This part closes a gripper's milled body and steadies the free ends of its pivot pins. Datum: the robot's tool face, y = 0; x across, y along the tool.
- Body outline, the same on both sides of x = 0: corners at (21, 7), (21, 74), (42.5, 79.5), (42.5, 91.5) and (12, 101), rounded 0, 13, 7, 7 and 10 mm.
- Body threads: M2.5, 6.5 mm deep, at (±17, 48) and (0, 94).
- Four steel pins of 3 mm, fixed in the body, at (±28, 88) and (±37, 86). They end 2.5 mm above the body's face. Each carries up to 200 N, half of it here.
- A mounting lug lies flat on the outside near (±10, 13), and its two M3 screws pass through into the body.
- It must come off for service with the pins left in place.
- 1,000 a year.

The pins stand 2.5 mm out of the body, so 2.5 mm sheet brings their ends flush. At 100 N a pin bears 100 / (3 × 2.5) = 13 MPa on its hole, which 6061 takes easily. The blank is cut from sheet to the body's outline, then drilled and reamed.

The four pin holes are reamed to 3.03 mm. That is close enough to steady the pins and loose enough for the cover to lift off over them, so the linkage stays together when it is opened.

The three M2.5 screws are countersunk. Their cones are 1.45 mm deep and leave about 1 mm of straight hole, and the outside stays flat. The lug's screws only pass through, so those two holes are plain, at 3.4 mm; the lug clamps the cover there, and no further screw is needed at that end.

CAD program (FreeCAD, mm):

```python
"""Gripper cover."""

import FreeCAD as App
import Part
from FreeCAD import Vector

CLEAR = {2: 2.4, 2.5: 2.9, 3: 3.4, 4: 4.5}  # ISO 273
SUNK_HEAD = 2.24  # ISO 10642, times the thread
SINK = 0.1  # a countersunk head lies this far under its face
ADAPTER_T = 7
GRIP_T = 24
GRIP_W = 42
CHEEK = 2.5
GRIP_OUTLINE = [(GRIP_W / 2, ADAPTER_T, 0), (GRIP_W / 2, 74, 13), (42.5, 79.5, 7), (42.5, 91.5, 7), (12, 101, 10)]  # x, y, corner radius
INNER_PIVOT, OUTER_PIVOT = (28, 88), (37, 86)
PIN = 3
GRIP_SCREWS, TAB_SCREWS = [(-17, 48), (17, 48), (0, 94)], [(-10, 13), (10, 13)]
OVER = 0.1  # the cutters stand out of the faces by this much


def rounded(corners, z, height):
    """A flat plate through corners (x, y, radius)."""
    points = [Vector(x, y, z) for x, y, radius in corners]
    plate = Part.Face(Part.makePolygon(points + points[:1])).extrude(Vector(0, 0, height))
    for x, y, radius in corners:
        if radius:
            middle = Vector(x, y, z + height / 2)
            edges = [e for e in plate.Edges if e.CenterOfMass.distanceToPoint(middle) < 0.01]
            plate = plate.makeFillet(radius, edges)
    return plate


def drill(shape, places, d, sink=0):
    """Cuts the holes from the piece that is being built."""
    for x, y in places:
        start = Vector(x, y, -GRIP_T / 2 - OVER)
        shape = shape.cut(Part.makeCylinder(d / 2, CHEEK + 2 * OVER, start))
        if sink:
            # 90 degree countersink
            mouth = sink / 2 + OVER
            shape = shape.cut(Part.makeCone(mouth, 0, mouth, start))
    return shape


def sunk(size):
    return SUNK_HEAD * size + 2 * SINK


def pivots():
    return [(side * x, y) for side in (1, -1) for x, y in (INNER_PIVOT, OUTER_PIVOT)]


outline = GRIP_OUTLINE + [(-x, y, r) for x, y, r in reversed(GRIP_OUTLINE)]
part = rounded(outline, -GRIP_T / 2, CHEEK)
part = drill(part, GRIP_SCREWS, CLEAR[2.5], sink=sunk(2.5))
part = drill(part, TAB_SCREWS, CLEAR[3])
part = drill(part, pivots(), PIN + 0.03)

result = part
Part.show(result)
```
